This cover closes the encoder end of a servo motor against dust and water jets (IP65) at about 90 °C. Datum: the end plate's rear face and the shaft axis.

The end plate is 78.4 mm across its flats. It has M3 threads at (-19.5, -35), every 90°. The heads of its own screws, 5.5 mm across, stand at (20.5, -35), every 90°, and should stay reachable. A 1 mm rubber gasket lies between plate and cover and must end up 0.8 mm thick, however hard the screws are tightened.

Inside, an encoder board of 56 mm diameter ends 13.1 mm behind the datum, and its screw heads 15.5 mm behind. The encoder lead leaves through the +x side, 11 mm behind the datum, in a rubber grommet that needs an 8 mm hole in a flat wall 2.3 mm thick. The cover may reach 22 mm behind the datum. 20,000 a year.

Glass-filled PBT is still stiff enough at 90 °C, and at 20,000 a year a mould is cheaper than machining a casting. The mould parts at the rim, and a side pin makes the grommet's hole.

- Walls and floor are 2.3 mm. Only round the cover screws is the plastic solid, up to 5 mm thick; it cools last there, so sinks and voids are likely. To get rid of these lumps, deepen the pockets of the screw heads to 14.7 mm, which leaves 3 mm of plastic under each head, and use M3 x 8 screws. The room must then step in 0.8 mm further beside each pocket, or its wall there is only 1.5 mm. The cover ends 18.5 mm behind the plate, which leaves 0.7 mm over the encoder's screw heads.
- Each cover screw passes a 6 mm land that stands 0.8 mm above the rim and stops on the plate. The lands set the gasket's squeeze, not the torque.
- The wall steps inwards round all eight screws. They stay outside the sealed room and need no seals of their own.
- The cover's screw heads sink into pockets 2.6 mm deep.
- The floor meets the walls in a 1.2 mm fillet, left out over 7 mm at the grommet so that it seats flat.

The model, in CadQuery:

```python
"""Rear cover. z = 0 is its back and z runs toward the motor; the end plate's rear face, the datum, lies at z = 18.5 (SHIELD_Z)."""

import math
import cadquery as cq

FLANGE = 80
FACE_Z = 96
SHIELD_Z = 18.5
FLAT, WAIST_R, BODY_FILLET, BODY_DRAFT = 50, 39.9, 1.5, 0.6  # the body's flats, and its radius in the corner reliefs
FLAT_STEP = (52.5, 36.5)  # the shoulders beside each flat: their width, and how far they stand from the axis
STOCK = 0.5  # on the machined faces of castings
COVER_SCREW = (-19.5, -35)
SCREW_NOTCH, COVER_SEAT_Z = (17, -31.7), 2.6
COVER_WALL = 2.3
GASKET_GAP = 0.8
COVER_FILLET, GROMMET_SEAT_W = 1.2, 7  # between the cover's floor and its walls; the grommet's bead keeps a flat seat so wide
GROMMET_Z = 7.5
GROMMET_HOLE = 8
QUARTERS = (0, 90, 180, 270)
TURNS = [cq.Location((0, 0, 0), (0, 0, 1), a) for a in QUARTERS]


def slope(degrees):
    return math.tan(math.radians(degrees))


def turned(point, degrees):
    c, s = math.cos(math.radians(degrees)), math.sin(math.radians(degrees))
    return (point[0] * c - point[1] * s, point[0] * s + point[1] * c)


def four(point):
    return [turned(point, a) for a in QUARTERS]


def span(a0, a1, b0, b1):
    a0, a1 = sorted((a0, a1))
    return [(a0, b0), (a1, b0), (a1, b1), (a0, b1), (a0, b0)]


def body_half(z):
    """Half the motor's width across its flats at height z."""
    return FLANGE / 2 - (FACE_Z + STOCK - z) * slope(BODY_DRAFT)


def body_outline(z, inset=0, notches=()):
    """The motor's section: four flats with relieved corners. A notch takes one corner off each flat: 1 the end plate's own screws', -1 the cover screws'."""
    less = FLANGE / 2 - body_half(z) + inset
    left, right = [hand * (SCREW_NOTCH[0] - inset if hand in notches else FLAT / 2 - less) for hand in (-1, 1)]
    outline = cq.Sketch().circle(WAIST_R - less).push(TURNS).polygon(span(left, right, less - FLANGE / 2, 0))
    for hand in notches:
        notch = span(hand * (SCREW_NOTCH[0] - inset), hand * FLANGE / 2, -FLANGE, SCREW_NOTCH[1] + inset)
        outline = outline.push(TURNS).polygon(notch, mode="s")
    return outline.reset().clean().vertices().fillet(1 if notches and not inset else BODY_FILLET).reset()


def body_steps(z, hands=(-1, 1)):
    """The shoulders beside the flats at height z; the hands are those of body_outline."""
    less = FLANGE / 2 - body_half(z)
    half, out = FLAT_STEP[0] / 2 - less, FLAT_STEP[1] - less
    places = [turn * cq.Location((hand * (half - 2), 4.5 - out, 0)) for turn in TURNS for hand in hands]
    return cq.Sketch().push(places).rect(4, 9).reset().vertices().fillet(1.3 - less).reset()


def drafted(outline, z, depth):
    """An outline at height z, carried down by depth and narrowing with the body's draft."""
    solids = []
    for face in outline:
        top = face.outerWire()
        bottom = top.offset2D(-depth * slope(BODY_DRAFT), "intersection")[0]
        solids.append(cq.Solid.makeLoft([top.translate(cq.Vector(0, 0, z)), bottom.translate(cq.Vector(0, 0, z - depth))]))
    return cq.Workplane(obj=cq.Compound.makeCompound(solids))


COVER_Z = SHIELD_Z - GASKET_GAP


def cover_room():
    plain = drafted(body_outline(COVER_Z, COVER_WALL, notches=(1, -1)), COVER_Z, COVER_Z - COVER_WALL)
    seat = plain.intersect(cq.Workplane("XY").box(FLANGE, GROMMET_SEAT_W, GROMMET_Z, centered=(False, True, False)))
    return plain.faces("<Z").edges().fillet(COVER_FILLET).union(seat)


cover = (
    drafted(body_outline(COVER_Z, notches=(1,)), COVER_Z, COVER_Z)
    .union(drafted(body_steps(COVER_Z, hands=(-1,)), COVER_Z, COVER_Z))
    .cut(cover_room())
)

# lands that limit the gasket's squeeze
cover = cover.union(cq.Workplane("XY", origin=(0, 0, COVER_Z)).pushPoints(four(COVER_SCREW)).circle(3).extrude(GASKET_GAP))

screw_hole = (
    cq.Workplane("XZ")
    .polyline([(0, 0), (1.7, 0), (1.7, COVER_SEAT_Z + 2.5), (2, COVER_SEAT_Z + 2.5), (2.2, SHIELD_Z), (0, SHIELD_Z)])
    .close()
    .revolve(360, (0, 0, 0), (0, 1, 0))
)
for x, y in four(COVER_SCREW):
    cover = cover.cut(screw_hole.translate((x, y, 0)))

seat = (
    cq.Workplane("XY")
    .polyline(span(-FLAT / 2 - 4, COVER_SCREW[0] + 3.3, -FLANGE, COVER_SCREW[1] + 3.3)[:-1])
    .close()
    .extrude(COVER_SEAT_Z)
    .edges("|Z")
    .fillet(2.5)
)
for angle in QUARTERS:
    cover = cover.cut(seat.rotate((0, 0, 0), (0, 0, 1), angle))

cover = cover.cut(cq.Workplane("YZ", origin=(FLANGE / 2, 0, GROMMET_Z)).circle(GROMMET_HOLE / 2).extrude(-6))

result = cover
```
